- Three keys and four lamp windows in the handlebar console of a floor scrubber, pressed with wet gloves.
- Datum: top face of the key board, at its centre; z up.
- Console: inner ceiling at z 7.5, wall 2.5 thick.
- Key holes: 12.6 across at (−17, 10), (0, 10), (17, 10).
- Lamp holes: 4.2 across at (±4, −11), (±12, −11), each over a lamp on the board.
- Each key reaches its switch at z 5.5.
- Posts, 6 across, at (±26, ±29) hold the board up against the console.
- No water may get to the board.
- 3,000 a year.

One silicone mat can be keys, light guides and seal together, so there are no loose buttons and no separate gasket. It is pressed in a simple two-part mould.

The seal is a rim 2.5 mm wide and 8.35 mm high, in a gap of 7.5 mm: closing the console squeezes it by 10 %. At 55 × 40 mm the mat stays between the posts.

Inside the rim a 1.5 mm sheet lies under the ceiling and bends when a key is pressed. The keys are 12 mm across, with 0.3 mm of play all round, and stand 2 mm above the console so that a glove finds them. They are hollow, with a 4 mm plunger in the middle that ends 0.3 mm over its switch. The force to press them is to be tried on first samples.

Four 4 mm pillars fill the lamp holes flush with the surface, and carry the light through.

The loose mat is drawn with its sheet level with the rim's top, at z 8.35, because the squeeze lowers whatever hangs on the rim. A sheet that joined the rim at z 6 to 7.5 would sink by about 0.7 mm: plungers that ended at z 5.5 would go down to z 4.8 and hold all three switches pressed, as a tactile switch has only some 0.25 mm of travel, and the pillars would end 0.7 mm below the surface. Level with the rim, the sheet comes down by 0.85 mm and stops at the ceiling, with the pillars flush. The plungers end at z 6.65 in the loose mat and at z 5.8 in the closed console.

The model, in FreeCAD:

```python
"""Keypad."""

import math
import FreeCAD as App
import Part
from FreeCAD import Vector

WALL = 2.5
CONSOLE = (35, 0.5, 80, 26)
KEY_Z0 = 16
KEYS, LAMPS = [(-17, 10), (0, 10), (17, 10)], [(-12, -11), (-4, -11), (4, -11), (12, -11)]


def tan(a):
    return math.tan(math.radians(a))


def outline(u0, u1, v0, v1, r, h, inset=0):
    """A wire at height h around a rectangle with corner radius r, moved inward by inset."""
    centres = [(u1 - r, v1 - r), (u0 + r, v1 - r), (u0 + r, v0 + r), (u1 - r, v0 + r)]
    arcs = []
    for k, (x, y) in enumerate(centres):
        circle = Part.Circle(Vector(x, y, h), Vector(0, 0, 1), r - inset)
        arcs.append(Part.ArcOfCircle(circle, k * math.pi / 2, (k + 1) * math.pi / 2))
    edges = []
    for here, there in zip(arcs, arcs[1:] + arcs[:1]):
        edges.append(here.toShape())
        edges.append(Part.LineSegment(here.EndPoint, there.StartPoint).toShape())
    return Part.Wire(edges)


def pad(corners, a, b, draft, inset=0):
    """An outline extruded from a to b, narrowing toward b by the draft."""
    tip = inset + abs(b - a) * tan(draft)
    return Part.makeLoft([outline(*corners, a, inset), outline(*corners, b, tip)], True, True)


def bosses(points, d, a, b, draft):
    """Round bosses from a to b, d across at a; they narrow toward b by the draft."""
    tip = d / 2 - abs(b - a) * tan(draft)
    return [Part.makeCone(d / 2, tip, abs(b - a), Vector(x, y, a), Vector(0, 0, b - a)) for x, y in points]


ceiling = CONSOLE[3] - WALL - KEY_Z0
top = ceiling + 0.85  # of the loose mat; closing the console brings it down to the ceiling
plan = (-27.5, 27.5, -19, 21, 4)

mat = pad(plan, 0, top, 1)  # the rim is squeezed between board and console
mat = mat.cut(pad(plan, 0, top - 1.5, 1, inset=2.5))
mat = mat.multiFuse(bosses(KEYS, 12, top, top + 4.5, 3)).removeSplitter()
mat = mat.cut(bosses(KEYS, 9, top - 1.5, top + 2, 3))
mat = mat.multiFuse(
    bosses(KEYS, 4, top + 2, 6.65, 2)  # closed, they end 0.3 over the switches
    + bosses(LAMPS, 4, top, top + WALL, 2)
)

result = mat.removeSplitter()
Part.show(result)
```
